- Function: one arm of the swinging fork at a robot's wrist. It takes the turning force from a flat reducer, drives the tool's gear body with it, and closes the reducer.
- Datum: the crossing of the bend axis and the forearm's axis.
- Reducer output: a disc 150 mm in diameter, its end face 76 mm out along the bend axis. It has 16 M5 threads on a 138 mm circle and an O-ring of 124 mm bore that needs a flat land.
- Tool body: a flat face 106 mm forward of the datum. Two M8 screws come through it, 57 mm out and 56 mm above and below the axis, with an 8 mm dowel between them.
- Fixed wrist housing: 160 mm in diameter, ending 57 mm out. The forearm's neck is 80 mm in diameter. Neither may be touched through ±125° of swing.
- Zero gauge: its two pins enter radial 4 mm holes, 45° up and back from the bend axis, when the swing stands at zero. One hole is in the fixed housing, 38 mm out; the other is in this part, 79 mm out.
- Peak torque: 500 N m. Low mass matters, since the arm carries it at full reach.
- 300 a year, in dust and oil mist.

A round cap and a flat arm in one piece, light and hollow, call for a casting. It is A356, sand-cast over one core and heat-treated to T6.

The cap's 150 mm bore centres it on the reducer and is honed. Sixteen M5 screws clamp it. At 6 kN each they hold 16 × 6 × 0.12 × 0.069 = 0.79 kN m by friction, 1.6 times the peak. Their heads are sunk, with 6 mm of metal under them. The floor is flat where the O-ring seals.

The cap's lip stops 1 mm short of the fixed housing. The arm is 132 mm wide and 26 mm thick, with its inner face 4 mm clear of the neck. Round the housing it is cut back to 83 mm radius, which leaves 12 mm of thickness there. In that neck 500 N m gives about 14 MPa.

The arm's end is milled flat for the tool body, with M8 threads 20 mm deep and a reamed dowel hole.

The model, in build123d:

```python
"""Wrist cover."""

import math
from dataclasses import dataclass
from functools import cache
from build123d import *

X, Y, Z = Vector(1, 0, 0), Vector(0, 1, 0), Vector(0, 0, 1)
SIDES = (-1, 1)
STOCK, DRAFT = 3, 1.5
LEAD_IN = 0.5
CUTTER_R = 10
PITCH = {3: 0.5, 4: 0.7, 5: 0.8, 6: 1, 8: 1.25, 10: 1.5, 12: 1.75, 16: 2, 20: 2.5}
TAP_DRILL = {3: 2.5, 4: 3.3, 5: 4.2, 6: 5, 8: 6.8, 10: 8.5, 12: 10.2, 16: 14, 20: 17.5}
CLEARANCE = {3: 3.4, 4: 4.5, 5: 5.5, 6: 6.6, 8: 9, 10: 11, 12: 13.5, 16: 17.5, 20: 22}
COUNTERBORE = {5: 10, 6: 11, 8: 15, 10: 18, 12: 20, 16: 26, 20: 44}
G_QUARTER = 13.157  # ISO 228 G1/4
PITCH[G_QUARTER], TAP_DRILL[G_QUARTER] = 1.337, 11.8
CENTRE = ((0, 0),)


def on(origin, normal):
    """The work plane through origin that looks along normal."""
    normal = Vector(normal).normalized()
    across = Y if abs(normal.X) > 0.99 else X
    return Plane(origin, x_dir=across - normal * across.dot(normal), z_dir=normal)


def polar(radius, angle):
    return radius * math.cos(math.radians(angle)), radius * math.sin(math.radians(angle))


def circle_of(count, diameter, start=0):
    return [polar(diameter / 2, start + 360 * k / count) for k in range(count)]


def corners(width, height, x=0, y=0):
    return [(x + i * width / 2, y + j * height / 2) for i, j in ((1, 1), (-1, 1), (-1, -1), (1, -1))]


def oblong(x0, x1, y0, y1, radius=0):
    return [(x0, y0, radius), (x1, y0, radius), (x1, y1, radius), (x0, y1, radius)]


@dataclass
class Seat:
    """A round machined face or bore: from `above` over its plane to `depth` under it."""
    name: str
    plane: Plane
    d: float
    depth: float = 0
    cored: float = 0
    above: float = 0
    fit: bool = False
    at: tuple = CENTRE
    island: float = 0
    lead: tuple = (LEAD_IN, 45)  # width of the lead-in, and its angle to the axis
    ground: bool = False  # ground or honed to IT6, in one holding with the others on its axis


@dataclass
class Groove:
    """A circlip groove in a bore, from its plane down."""
    name: str
    plane: Plane
    d: float
    depth: float
    bore: float


@dataclass
class Flat:
    """A rectangular machined face."""
    name: str
    plane: Plane
    width: float
    height: float
    above: float = STOCK + 1
    walled: bool = False


@dataclass
class Holes:
    """A pattern of drilled holes, which may be tapped, reamed, counterbored or countersunk."""
    name: str
    plane: Plane
    at: tuple
    d: float
    depth: float
    tap: float = 0
    thread: float = 0
    counterbore: tuple = ()
    countersink: float = 0
    reamed: bool = False
    point: float = 140

    def seats(self, lift=0):
        down = self.counterbore[1] if self.counterbore else 0
        return [self.plane.location * Pos(x, y, lift - down) for x, y in self.at]

    def threads(self):
        ends = [[tuple(self.plane.from_local_coords((x, y, z))) for z in (0, -self.thread)] for x, y in self.at]
        return [{"male": False, "d": self.tap, "pitch": PITCH[self.tap], "from": a, "to": b} for a, b in ends if self.tap]


def tapped(name, plane, at, size, thread):
    return Holes(name, plane, at, TAP_DRILL[size], thread + math.ceil(2.5 * PITCH[size]), size, thread)


def gauge_hole(origin, normal, d=6, depth=8):
    """One of two reamed holes, one on each side of a joint, that take a two-pin gauge when the axis stands at its zero."""
    return Holes("zero gauge", on(origin, normal), CENTRE, d, depth, reamed=True, point=118)


def clear(name, plane, at, size, depth, sunk=0):
    return Holes(name, plane, at, CLEARANCE[size], depth + 1, counterbore=(COUNTERBORE[size], sunk) if sunk else ())


def rounded(points):
    """Each corner (x, y, radius) of a closed outline as one point, or as the start, middle and end of its arc."""
    out = []
    for k, (x, y, *radius) in enumerate(points):
        here = Vector(x, y)
        if not radius or not radius[0]:
            out.append([here])
            continue
        back, ahead = ((Vector(*points[(k + s) % len(points)][:2]) - here).normalized() for s in SIDES)
        half = math.acos(back.dot(ahead)) / 2
        leg, rise = radius[0] / math.tan(half), radius[0] / math.sin(half) - radius[0]
        out.append([here + back * leg, here + (back + ahead).normalized() * rise, here + ahead * leg])
    return out


def sketch(points, plane=Plane.XY):
    """A face from corners (x, y) or (x, y, radius)."""
    turning = sum(a[0] * b[1] - a[1] * b[0] for a, b in zip(points, [*points[1:], points[0]]))
    bends, edges = rounded(points if turning > 0 else points[::-1]), []
    for bend, onward in zip(bends, bends[1:] + bends[:1]):
        if len(bend) == 3:
            edges.append(Edge.make_three_point_arc(*bend))
        if (onward[0] - bend[-1]).length > 1e-6:
            edges.append(Edge.make_line(bend[-1], onward[0]))
    return plane * Face(Wire(edges))


def spun(points, plane=Plane.XY):
    """The solid that corners (radius, height) sweep about the plane's normal."""
    return plane * Solid.revolve(sketch(points, Plane.XZ), 360, Axis.Z)


def drafted(points, plane, start, end, radius=0, draft=DRAFT):
    """An outline drawn from start to end along the plane's normal, narrowing by the draft, its far edge rounded."""
    section = sketch(points, plane.offset(start))
    way = plane.z_dir * math.copysign(1, end - start)
    with BuildPart() as block:
        extrude(section if end > start else -section, abs(end - start), taper=draft)
        if radius:
            fillet(block.faces().sort_by(Axis((0, 0, 0), way))[-1].edges(), radius)
    return block.part


def cut(*shapes):
    add(list(shapes), mode=Mode.SUBTRACT)


def machine(*features):
    """Cuts faces, bores and holes from the part being built."""
    drills = []
    for f in features:
        if isinstance(f, Flat):
            extrude(sketch([(x, y, CUTTER_R) for x, y in corners(f.width, f.height)], f.plane), f.above, mode=Mode.SUBTRACT)
            continue
        r = f.d / 2
        if isinstance(f, Groove):
            cut(spun(oblong(0, r, -f.depth, 0), f.plane))
            continue
        if isinstance(f, Seat):
            mouth = [(r, -f.lead[0] / math.tan(math.radians(f.lead[1]))), (r + f.lead[0], 0), (0, 0)] if f.fit and not f.island else [(r, f.above), (f.island / 2, f.above)]
            section = [(f.island / 2, -f.depth), (r, -f.depth), *mouth]
        else:
            section = [(0, -f.depth - r * math.tan(math.radians(90 - f.point / 2))), (r, -f.depth)]
            if f.tap:
                section += [(r, -f.thread), (f.tap / 2, -f.thread), (f.tap / 2, 0)]
            elif f.counterbore:
                section += [(r, -f.counterbore[1]), (f.counterbore[0] / 2, -f.counterbore[1]), (f.counterbore[0] / 2, 0)]
            elif f.countersink:
                section += [(r, r - f.countersink / 2), (f.countersink / 2, 0)]
            else:
                section += [(r, 0)]
            section += [(0, 0)]
        tool = spun(section)
        pattern = [f.plane.location * Pos(x, y) * tool for x, y in f.at]
        if isinstance(f, Holes):
            drills += pattern
        else:
            cut(*pattern)
    if drills:
        cut(*drills)


SIDE = Plane.XZ  # side outlines are (x, z); this plane's normal is -Y
ABOUT_Y = on((0, 0, 0), Y)
COVER_R = 81
COVER_LIP = -58
COVER_FLOOR = -76
COVER_FACE = -95
YOKE_OUT, YOKE_IN, YOKE_HALF = -70, -44, 66
SQUARE_BACK = 106
BEND_OUTPUT_BOLTS = circle_of(16, 138, 11.25)
YOKE_BOLTS = [(-57, -56), (-57, 56)]
BEND_ZERO = (Z - X).normalized()
COVER_GAUGE = gauge_hole(BEND_ZERO * COVER_R - Y * 79, BEND_ZERO, 4, 5)
YOKE_THREADS = tapped("cable clip holes", on((89, YOKE_OUT, 0), -Y), [(0, 40 * k) for k in (-1, 0, 1)], 5, 7)
COVER_HOLES = clear("reducer screws", on((0, COVER_FACE, 0), -Y), BEND_OUTPUT_BOLTS, 5, COVER_FLOOR - COVER_FACE, sunk=13)
COVER_INSIDE = [
    Seat("lip", on((0, COVER_LIP, 0), Y), 2 * COVER_R + 4, cored=140, above=YOKE_IN - COVER_LIP + 1),
    Seat("reducer seat", on((0, COVER_LIP, 0), Y), 150, COVER_LIP - COVER_FLOOR, cored=96, fit=True, ground=True)]
COVER_END = [Flat("yoke face", on((SQUARE_BACK, -57, 0), X), 36, 2 * YOKE_HALF + 10), tapped("yoke screws", on((SQUARE_BACK, 0, 0), X), YOKE_BOLTS, 8, 20), Holes("dowel", on((SQUARE_BACK, -57, 0), X), CENTRE, 8, 12, reamed=True)]


@cache
def wrist_cover_casting():
    yoke = oblong(30, SQUARE_BACK + STOCK, -YOKE_HALF, YOKE_HALF, 4)
    with BuildPart() as cover:
        add([drafted(yoke, SIDE, -YOKE_OUT - 4, -YOKE_OUT, 3), drafted(yoke, SIDE, -YOKE_OUT - 4, -YOKE_IN)])
        add(spun([(0, COVER_FACE), (56, COVER_FACE), (57, COVER_FACE + 2), (COVER_R - 0.5, COVER_FACE + 12, 4), (COVER_R, YOKE_OUT + 4), (COVER_R - 0.4, COVER_LIP + STOCK), (0, COVER_LIP + STOCK)], ABOUT_Y))
        cut(spun([(0, COVER_FACE + 9), (48, COVER_FACE + 9, 4), (51, COVER_FLOOR + STOCK), (71, COVER_FLOOR + STOCK), (72, COVER_LIP + STOCK), (79, COVER_LIP + STOCK), (80, -30), (0, -30)], ABOUT_Y))
    return cover.part


with BuildPart() as cover:
    add(wrist_cover_casting())
    machine(*COVER_INSIDE, COVER_HOLES, *COVER_END, YOKE_THREADS, COVER_GAUGE)

result = cover.part
```
